We need the mounting plate that closes a welded robot pedestal and carries the arm's base. Take the swing axis as origin, x forward, and the finished top face as z = 0.

- The pedestal's shell has a round opening of 600.2 mm; its upper surface lies at z = −1.
- The base is held by three M16 bolts at (243, 0) and (−190, ±202), which reach 23 mm below the face. Two hardened sleeves, 22 mm across and 12 long, locate it at the rear bolts, half in each part.
- The base's rear end overhangs the plate and must not touch the shell.
- Four M20 floor anchors stand 265 mm below at (±100, ±242). A drill and a 40 mm socket must reach them from above, and the holes are plugged afterwards.

The arm weighs about 225 kg and brings 600 N m of tipping and 600 N m of swing torque. Quantity: 300 a year, in a workshop.

The base needs one flat face and firm threads, and welding would spoil both. So I laser-cut a 600 mm disc from S235 and leave facing, boring and tapping until the pedestal is welded.

Thickness follows from the bolts. A 22 mm recess, 6 mm deep, takes each guide sleeve. With its conical floor it leaves about 16 mm of M16 thread in a 24 mm plate, and the bolt fills 15 mm of it. All three bolt holes get the same recess, although only the rear two hold sleeves.

Four 46 mm holes stand over the anchors and let the socket through. A 50 mm rim, 2 mm deep, sinks each plug's head flush with the face. At least 13 mm of steel remains between these rims and the plate's edge.

The middle carries nothing, so a 360 mm opening takes out 19 kg. The finished face stands 1 mm above the shell, which keeps the overhanging base off it.

CAD program (build123d, mm):

```python
"""Pedestal top."""

import math
from build123d import *

LEAD = 0.5
TOP_D, TOP_BORE, TOP_T = 600, 360, 24  # faced after welding
ANCHORS, ACCESS_D, ACCESS_RIM = [(x, y) for x in (-100, 100) for y in (-242, 242)], 46, (50, 2)  # M20 floor anchors: drill and socket reach them through plugged holes beside the base
BASE_BOLTS = [(243, 0), (-190, 202), (-190, -202)]
GUIDE_D, GUIDE_IN = 22, 6  # guide sleeves round the two rear bolts
CUT = Mode.SUBTRACT
PLANES = {"x": Plane.YZ, "y": Plane.XZ, "z": Plane.XY}


def spot(axis, at, level):
    return {"x": (level, *at), "y": (at[0], level, at[1]), "z": (*at, level)}[axis]


def normal(face):
    return spot(face[1], (0, 0), 1 if face[0] == "+" else -1)


def seat(face, level=0, at=(0, 0)):
    """The place on a face, with z pointing out of it."""
    return Location(Plane(spot(face[1], at, level), (0, 1, 0) if face[1] == "x" else (1, 0, 0), normal(face)))


def outline(*points):
    """A polygon; a third number rounds its corner."""
    runs = []
    for before, here, after in zip(points[-1:] + points[:-1], points, points[1:] + points[:1]):
        p = Vector(here[:2])
        u, v = (Vector(before[:2]) - p).normalized(), (Vector(after[:2]) - p).normalized()
        if len(here) > 2 and here[2]:
            half = math.acos(u.dot(v)) / 2
            runs.append([p + u * here[2] / math.tan(half), p + (u + v).normalized() * here[2] * (1 / math.sin(half) - 1), p + v * here[2] / math.tan(half)])
        else:
            runs.append([p])
    return closed(runs)


def closed(runs):
    """The face inside points and three-point arcs, which straight lines join."""
    edges = []
    for run, following in zip(runs, runs[1:] + runs[:1]):
        if len(run) == 3:
            edges.append(Edge.make_three_point_arc(*run))
        if (Vector(run[-1]) - Vector(following[0])).length > 1e-6:
            edges.append(Edge.make_line(run[-1], following[0]))
    return Face(Wire(edges))


def disc(d, at=(0, 0)):
    return Face(Wire.make_circle(d / 2, Plane((*at, 0))))


def pad(sketch, axis, a, b, mode=Mode.ADD):
    """Extrudes a sketch, or several, from level a to level b."""
    faces = sketch if isinstance(sketch, list) else [sketch]
    add([extrude(Pos(spot(axis, (0, 0), a)) * (PLANES[axis] * f), abs(b - a), spot(axis, (0, 0), math.copysign(1, b - a)), mode=Mode.PRIVATE) for f in faces], mode=mode)


def revolved(profile):
    """A solid of revolution from corners (diameter, level); a third number chamfers the corner, or rounds it if negative."""
    given, points = [(p[0] / 2, *p[1:]) for p in profile], []
    for before, here, after in zip(given[-1:] + given[:-1], given, given[1:] + given[:1]):
        if len(here) > 2 and here[2] > 0:
            points += [tuple(Vector(here[:2]) + (Vector(q[:2]) - Vector(here[:2])).normalized() * here[2])[:2] for q in (before, after)]
        else:
            points.append((*here[:2], -here[2] if len(here) > 2 else 0))
    return Solid.revolve(Plane.XZ * outline(*points), 360, Axis.Z)


def turn(*profile, axis="z", at=(0, 0), mode=Mode.ADD):
    add(seat("+" + axis, 0, at) * revolved(profile), mode=mode)


def bore(face, level, points, *steps, lead=0, above=0):
    """Stepped holes from a face: each step is (diameter, depth). lead chamfers the mouth; above clears what stands over it."""
    d = steps[0][0]
    profile = [(0, above), (d + 2 * lead, above)] + [(d + 2 * lead, 0)] * bool(lead and above) + [(d, -lead)] * bool(lead)
    for (d, depth), (following, _) in zip(steps, [*steps[1:], (0, 0)]):
        profile += [(d, -depth), (following, -depth)]
    add([seat(face, level, p) * revolved(profile) for p in points], mode=CUT)


AXIS = [(0, 0)]

with BuildPart() as top:
    pad(disc(TOP_D), "z", -TOP_T, 0)
    bore("+z", 0, AXIS, (TOP_BORE, TOP_T))
    bore("+z", 0, ANCHORS, ACCESS_RIM, (ACCESS_D, TOP_T))
    bore("+z", 0, BASE_BOLTS, (16, TOP_T))
    for at in BASE_BOLTS:
        turn((0, 0), (GUIDE_D + 2 * LEAD, 0), (GUIDE_D, -LEAD), (GUIDE_D, -GUIDE_IN), (0, -GUIDE_IN - 0.3 * GUIDE_D), at=at, mode=CUT)

result = top.part
```
